The upper run of a rubber track rests on one roller a side. This is the fixed shaft on which that roller turns. All lengths are from its middle.

- Two bronze bushes, bore 30, from 13.3 to 29.3.
- Hardened thrust sleeves, bore 30, from 29.5 to 46.5.
- End collars, bore 28, from 46.5 to 54.5. They must stay put, and no oil may pass between them and the shaft.
- Brackets with inner faces at 57 and a 13.5 hole on the axis carry the shaft. Shims of 0.8 to 3 mm take up the welded frame's error.
- The complete roller drops in between the brackets from above.
- Load: 1.4 kN downward, when the drive stalls astern and pulls the upper run tight.
- The bushes run in oil. Yearly need: 100.

Strength decides nothing here: 0.7 kN × 36 mm on a 30 mm shaft is about 10 MPa. Wear and sealing do. The shaft is turned from C45, induction hardened for the bushes, and ground.

The journal is 29.94, which gives the oil 0.06 mm. At 46.5 from the middle it steps down to 28.05, so each collar presses on with 0.05 mm of interference against a shoulder. The press fit holds the collar and keeps the oil in.

The shaft is 111 long, which leaves 1.5 mm at each end, within the shims' range, and lets the roller drop in without spreading the brackets. An M12 thread, 24 deep, in each end takes a screw through the bracket. Its clamping also stops the shaft from turning. The ends are chamfered to start the collars.

CAD program (build123d, mm):

```python
"""Carrier shaft."""

import math
from build123d import *

BEAM_W, BEAM_T, BEAM_R = 150, 8, 10  # the frame's side beam, on which the brackets stand: width, wall and inner bend radius
JOURNAL_D, JOURNAL_PLAY, SEAT_D, PRESS = 30, 0.06, 28, 0.05
COLLAR_T = 8
SHAFT_THREAD = 24
SHIM_T = 1.5
INSIDE = BEAM_W / 2 - BEAM_T
BRACKET_Y = INSIDE - BEAM_R
CARRIER_HALF = BRACKET_Y - SHIM_T
COLLAR_FACE = CARRIER_HALF - 1
COLLAR_FLOOR = COLLAR_FACE - COLLAR_T
COARSE = {4: 0.7, 6: 1, 8: 1.25, 10: 1.5, 12: 1.75, 20: 2.5}


def outline(points, plane=Plane.XZ):
    """A closed outline through points; on Plane.XZ it is a half section (radius, height) to revolve."""
    with BuildSketch(plane) as sketch:
        with BuildLine():
            Polyline(*points, close=True)
        make_face()
    return sketch.sketch


def both_ends(half):
    """A contour that runs from the middle out to +z, with its mirror image before it."""
    return [(r, -z) for r, z in reversed(half)] + half


def tapped(d, depth, pitch=None):
    """A blind tapped hole down from z = 0, drilled three pitches deeper."""
    pitch = pitch or COARSE[d]
    core, floor = round(d - pitch + 0.01, 1) / 2, -depth - 3 * pitch
    with BuildPart() as hole:
        revolve(outline([(0, 0), (d / 2, 0), (d / 2, -depth), (core, -depth), (core, floor), (0, floor - core * math.tan(math.radians(20)))]), Axis.Z)
    return hole.part


def shaft_contour(half):
    """Half a fixed shaft from the middle out: the journal, and the seat of the collar."""
    journal, seat = (JOURNAL_D - JOURNAL_PLAY) / 2, (SEAT_D + PRESS) / 2
    return [(journal, COLLAR_FLOOR - 0.3), (journal - 0.3, COLLAR_FLOOR), (seat, COLLAR_FLOOR), (seat, half - 1), (seat - 0.6, half)]


def plain_shaft(half):
    return outline([(0, -half), *both_ends(shaft_contour(half)), (0, half)])


half = CARRIER_HALF

with BuildPart() as shaft:
    revolve(plain_shaft(half), Axis.Z)
    with Locations(Pos(0, 0, half), Pos(0, 0, -half) * Rot(180, 0, 0)):
        add(tapped(12, SHAFT_THREAD), mode=Mode.SUBTRACT)

result = shaft.part
```
